- A ledge inside a robot's aluminium cover, at each front corner. It carries a corner light and stiffens the cover where that is cut away for the light.
- Datum: the base's outline in plan, x from the middle, y forward. The corner has a radius of 120 about (175, 271) and runs on into a front bow of radius 1,500.
- Cover: its inner face is 3.7 mm inside the outline.
- The light runs from y = 228 on the flank, round the corner, to 5° from the centre line on the bow.
- Its lens stands on the ledge, with M4 screws from below at (280, 271) and (211, 370).
- A strip of 1.9 mm sheet stands behind the lens, 34 mm inside the outline, on the ledge.
- The left corner mirrors the right. 400 a year in all.

The ledge has to follow a curved cover closely enough to weld, so it is laser cut to the cover's inner line. It is 5052 aluminium, which welds to the aluminium cover.

Laid flat at the edge of the cut-out, the sheet is stiff in its own plane and holds the corner's curve. At 1.9 mm it matches the strip welded on top of it.

It is 40 mm wide, reaching 44 mm inside the outline. That leaves 8 mm behind the upright strip for its weld.

Both ends stop 0.5 mm inside the light's length. Two 4.5 mm holes pass the lens's M4 screws. Nothing on the piece is handed, so the same blank turned over fits the left corner, and one cutting file serves all 400.

CAD program (CadQuery, mm):

```python
"""Front shelf. ."""

import math
import cadquery as cq

MEDIUM = 1.9
HEAVY = 2.66
SKIN_T = HEAVY
CLEAR = {3: 3.4, 4: 4.5, 5: 5.5, 6: 6.6, 8: 9}  # clearance holes, ISO 273
FIT = 0.5
LENGTH = 804
WIDTH = 590
REAR_R, FRONT_R, BOW_R, BOW_ANGLE = 90, 120, 1500, 7
BOW_Y = LENGTH / 2 - BOW_R
REAR_CORNER = (WIDTH / 2 - REAR_R, REAR_R - LENGTH / 2)
FRONT_CORNER = (WIDTH / 2 - FRONT_R, BOW_Y + (BOW_R - FRONT_R - (WIDTH / 2 - FRONT_R) * math.sin(math.radians(BOW_ANGLE))) / math.cos(math.radians(BOW_ANGLE)))
SKIN_IN = 1
FRONT_LENS_Y = 228
FRONT_LENS_ANGLE = 5  # where it ends on the bow
SHELF_W, LENS_SCREW_IN = 44, 15
FRONT_LENS_SCREWS = (0, 70)  # angles round the corner


def polar(centre, r, angle):
    return (centre[0] + r * math.cos(math.radians(angle)), centre[1] + r * math.sin(math.radians(angle)))


def base_plate(inset, height):
    """Round corners and a bowed front, right half."""
    rear_r, front_r, bow_r = REAR_R - inset, FRONT_R - inset, BOW_R - inset
    bow_start = 90 - BOW_ANGLE
    return (
        cq.Workplane("XY")
        .moveTo(0, inset - LENGTH / 2)
        .lineTo(*polar(REAR_CORNER, rear_r, -90))
        .threePointArc(polar(REAR_CORNER, rear_r, -45), polar(REAR_CORNER, rear_r, 0))
        .lineTo(*polar(FRONT_CORNER, front_r, 0))
        .threePointArc(polar(FRONT_CORNER, front_r, bow_start / 2), polar(FRONT_CORNER, front_r, bow_start))
        .lineTo(*polar((0, BOW_Y), bow_r, bow_start))
        .threePointArc(polar((0, BOW_Y), bow_r, 90 - BOW_ANGLE / 2), (0, BOW_Y + bow_r))
        .close()
        .extrude(height)
    )


def light_zone(height, gap=0):
    """The part of the plan that the right front light takes."""
    angle = 90 - FRONT_LENS_ANGLE - math.degrees(gap / BOW_R)
    inner, outer = polar((0, BOW_Y), BOW_R - FRONT_R, angle), polar((0, BOW_Y), BOW_R + FRONT_R, angle)
    return (
        cq.Workplane("XY")
        .polyline([(inner[0], FRONT_LENS_Y + gap), (WIDTH, FRONT_LENS_Y + gap), (WIDTH, outer[1]), outer, inner])
        .close()
        .extrude(height)
    )


outer = SKIN_IN + SKIN_T
inner = SHELF_W
high = MEDIUM
hole = CLEAR[4]

lens_screws = [polar(FRONT_CORNER, FRONT_R - LENS_SCREW_IN, angle) for angle in FRONT_LENS_SCREWS]
screw_holes = cq.Workplane("XY").pushPoints(lens_screws).circle(hole / 2).extrude(high)

result = (
    base_plate(outer, high)
    .cut(base_plate(inner, high))
    .intersect(light_zone(high, FIT))
    .cut(screw_holes)
)
```
